Two of these bring the current of three AAA cells out of a toy's battery bay, so 400,000 a year. Each carries 0.65 A at most.

Datum: the face of the bay's end wall, and the middle of a slot in it. The wall is 1.5 mm thick and the slot 4.6 × 0.2 mm. On the bay side the slot has a mouth 5.2 wide and 0.6 deep, open 0.6 upward. A lead is soldered on behind the wall, where 3 mm is free.

A removable cell carrier is pushed straight toward the wall. When home, its flat metal pad stands 1.94 mm from the wall, and covers heights from 4.0 to 10.5 above the slot. A hand can push it 0.3 mm further, on to two screw heads in the wall. The bay's roof is at 11.8.

The contact must hold itself in the slot, and still press after many changes of cells. Dry rooms.

It has to be spring, conductor and solder tag in one, so it is stamped from 0.2 mm phosphor bronze, 5 mm wide, and nickel plated.

The tail enters the slot from the bay side. It is 4.3 mm wide, with barbs 5.0 across that cut 0.2 mm into each side of the slot. Shoulders stop it in the mouth, and its end stands out behind for the lead.

Inside the bay the strip turns up 90° against the wall, then leans 13.3° toward the carrier for 7.9 mm. The crest, 9 mm above the slot, meets the middle of the pad's upper half. The last millimetre bends back 40°, so no edge catches the carrier.

This is nearly the fitted shape: the crest is drawn 2.04 mm from the wall, 0.1 past the pad. The tool leans the leaf 5.5° further, about 0.76 mm at the crest, so the pad pushes it back 0.86 mm. At 3EI/L³ = 2.2 N/mm that gives some 1.9 N of contact force.

A carrier pushed on to the screw heads bends the leaf 1.16 mm. That takes 2.6 N at 7.9 mm, or about 610 MPa at the root. Soft strip would stay bent, so the bronze must be ordered in spring temper, C52100 H08, which yields near 700 MPa.

CAD program (CadQuery, mm):

```python
"""Bay contact. x points into the bay, from the tail's end: the wall's face is at x = 3.9, the slot's middle at y = 2.5, z = 0.1."""

import math
import cadquery as cq

SIDES = (1, -1)
BARB = 0.35
BARB_L = 0.6
CONTACT_W = 5
CONTACT_T = 0.2
CONTACT_R = 0.4
CONTACT_LEGS = [3.5, 0.6, 7.9, 1]
CONTACT_TURNS = [90, -13.3, 40]


def polar(radius, degrees):
    return cq.Vector(radius * math.cos(math.radians(degrees)), radius * math.sin(math.radians(degrees)))


def strip_sides(legs, turns, thick, radius):
    """The two sides of a bent strip, as the points that its straights and arcs pass. Positive turns fold it up."""
    at, heading, sides = cq.Vector(0, thick / 2), 0, ([], [])

    def mark():
        for side, k in zip(sides, SIDES):
            side.append(at + polar(k * thick / 2, heading - 90))

    mark()
    for leg, turn in zip(legs, (*turns, 0)):
        at += polar(leg, heading)
        mark()
        for _ in range(2 if turn else 0):
            at += polar(2 * (radius + thick / 2) * math.sin(math.radians(abs(turn) / 4)), heading + turn / 4)
            heading += turn / 2
            mark()
    return sides


def strip(legs, turns, thick, radius, wide):
    """A bent strip whose first leg lies on z = 0 along x, from y = 0 to wide."""
    under, over = strip_sides(legs, turns, thick, radius)
    outline = cq.Workplane("XZ").moveTo(under[0].x, under[0].y)
    for side in (under, over[::-1]):
        if side is not under:
            outline = outline.lineTo(side[0].x, side[0].y)
        for k in range(0, len(side), 3):
            outline = outline.lineTo(side[k + 1].x, side[k + 1].y)
            if k + 3 < len(side):
                outline = outline.threePointArc(side[k + 2], side[k + 3])
    return outline.close().extrude(-wide)


def barbed(tip, wide, long):
    """The corners round a tab that runs long from its tip along x, with a barb on each edge."""
    x, y = tip
    edge = [(0, wide / 2 - BARB), (BARB_L, wide / 2), (BARB_L, wide / 2 - BARB), (long, wide / 2 - BARB)]
    return [(x + u, y + v) for u, v in edge[::-1] + [(u, -v) for u, v in edge]]


CONTACT_TAB = barbed((CONTACT_LEGS[0] - 1.3, CONTACT_W / 2), CONTACT_W, 1.1)
TAIL_L = CONTACT_TAB[0][0]

# the barbed tail, which ends in the solder tag
tail = (
    cq.Workplane("XY")
    .box(TAIL_L, CONTACT_W - 2 * BARB, CONTACT_T, centered=False)
    .translate((0, BARB, 0))
    .union(cq.Workplane("XY").polyline(CONTACT_TAB).close().extrude(CONTACT_T))
)

result = (
    strip(CONTACT_LEGS, CONTACT_TURNS, CONTACT_T, CONTACT_R, CONTACT_W)
    .cut(cq.Workplane("XY").box(TAIL_L, CONTACT_W, CONTACT_T, centered=False))
    .union(tail)
)
```
